Design the cover that closes the inboard side of a robot's hub-motor wheel and carries one of its two bearings; the rotor runs 0.6 mm from the stator, amid floor dirt and cleaning water. Measured from the hub rim's face, plus into the hub, it meets a rim 124 across and bored 112 with six M3 threads on a 117.6 circle, a 17 × 35 × 10 bearing at 0 to 10, a 30 × 7 shaft seal at −8 to −1, and an encoder ring of 43 bore at 5 to 10; a sensor board begins at 4.9, outside radius 26, and the suspension arm stands at −9.5. The wheel carries 136 N steadily, about half of it through this bearing, plus shocks from sills, while drive torque stays in the hub; 2,400 covers a year are needed.

With a 0.6 mm air gap, what matters is that the bearing seat runs true to the hub's bore. I die-cast the cover in A380, which pays at 2,400 a year, and leave stock on flange, spigot and seats. All of these are turned in one chucking.

The spigot is 111.96 across and 3 long, so it centres in the 112 bore with 0.04 of play. The bearing seat is 34.98, a light press on the outer ring. The wall round it is 4 mm thick, and its outside, just under 43, carries the encoder ring. The seal sits in a 30 mm bore behind the bearing, in a collar that ends 8 mm outside the rim's face and 1.5 mm short of the suspension arm. The flange meets the rim metal to metal, and a dry joint there would let cleaning water creep in, from its edge and down the screw holes. So I seal it with a 1 mm bead of neutral-cure silicone, laid on the flange all round between the spigot and the screw holes just before the hub is closed. The screws are tightened while the bead is wet, so that it spreads to a film and doesn't hold the cover off the rim. A hub that has been opened needs clean faces and a new bead.

The web is 3 mm thick and stays outside the rim's face, 4.9 mm from the sensor board. The rim's M3 threads lie in a band only 6 mm wide. The cover's 3.2 mm holes leave 1.2 mm to the spigot and 1.5 mm to the flange's edge.

The part in FreeCAD (millimetres):

```python
"""Hub cover. z = 0 is the middle of the tyre and +z points into the hub, so the rim's face, the brief's datum, lies at z = -21."""

import math
import FreeCAD as App
import Part
from FreeCAD import Vector

TYRE_W = 42
RIM_R = 62
MAGNET_R = 56
INNER_BEARING, INNER_BEARING_Z = (17, 35, 10), -21  # 6003
SEAT_PRESS = 0.02  # the bearings' seats in the hub are N7
SHAFT_SEAL, SEAL_Z = (17, 30, 7), -29
HUB_SCREW_R = 58.8
HUB_SCREWS = 6
HUB_FLANGE = 3  # sealed to the rim with a bead of silicone inside the screw holes
HUB_CLEAR = 3.2
SPIGOT_R = MAGNET_R - 0.02
LEAD_IN = 0.4
FAR = 1500


def sin(degrees):
    return math.sin(math.radians(degrees))


def cos(degrees):
    return math.cos(math.radians(degrees))


def in_plan(radius, angle):
    """A place in plan, with the angle counted from -y."""
    return radius * sin(angle), -radius * cos(angle)


def turned(*points):
    """The solid of revolution about z of an outline of (radius, z)."""
    outline = [Vector(r, 0, z) for r, z in points]
    face = Part.Face(Part.makePolygon(outline + outline[:1]))
    return face.revolve(Vector(0, 0, 0), Vector(0, 0, 1), 360)


def holes(d, places, z0=-FAR, z1=FAR):
    return [Part.makeCylinder(d / 2, z1 - z0, Vector(x, y, z0)) for x, y in places]


HUB_HOLES = [in_plan(HUB_SCREW_R, 360 * k / HUB_SCREWS) for k in range(HUB_SCREWS)]


def cover_outline():
    """The hub cover's section."""
    face, seat, seal = -TYRE_W / 2, (INNER_BEARING[1] - SEAT_PRESS) / 2, SHAFT_SEAL[1] / 2
    end, spigot = INNER_BEARING_Z + INNER_BEARING[2], SPIGOT_R
    return [(seal, SEAL_Z), (seal + 4, SEAL_Z), (seal + 7, face - HUB_FLANGE), (RIM_R - 0.1, face - HUB_FLANGE), (RIM_R - 0.1, face), (spigot, face), (spigot, face + 3),
            (spigot - 3, face + 3), (spigot - 3.5, face), (seat + 6.5, face), (seat + 5.5, face + 1), (seat + 5.3, end - 5), (seat + 4, end - 5), (seat + 4, end), (seat, end), (seat, INNER_BEARING_Z), (seal, INNER_BEARING_Z)]


part = turned(*cover_outline())
lead_ins = [e for e in part.Edges if isinstance(e.Curve, Part.Circle) and (round(2 * e.Curve.Radius), round(e.Curve.Center.z)) in ((2 * MAGNET_R, 3 - TYRE_W / 2), (INNER_BEARING[1], INNER_BEARING_Z + INNER_BEARING[2]), (SHAFT_SEAL[1], SEAL_Z))]
part = part.makeChamfer(LEAD_IN, lead_ins)
part = part.cut(holes(HUB_CLEAR, HUB_HOLES))

result = part
Part.show(result)
```
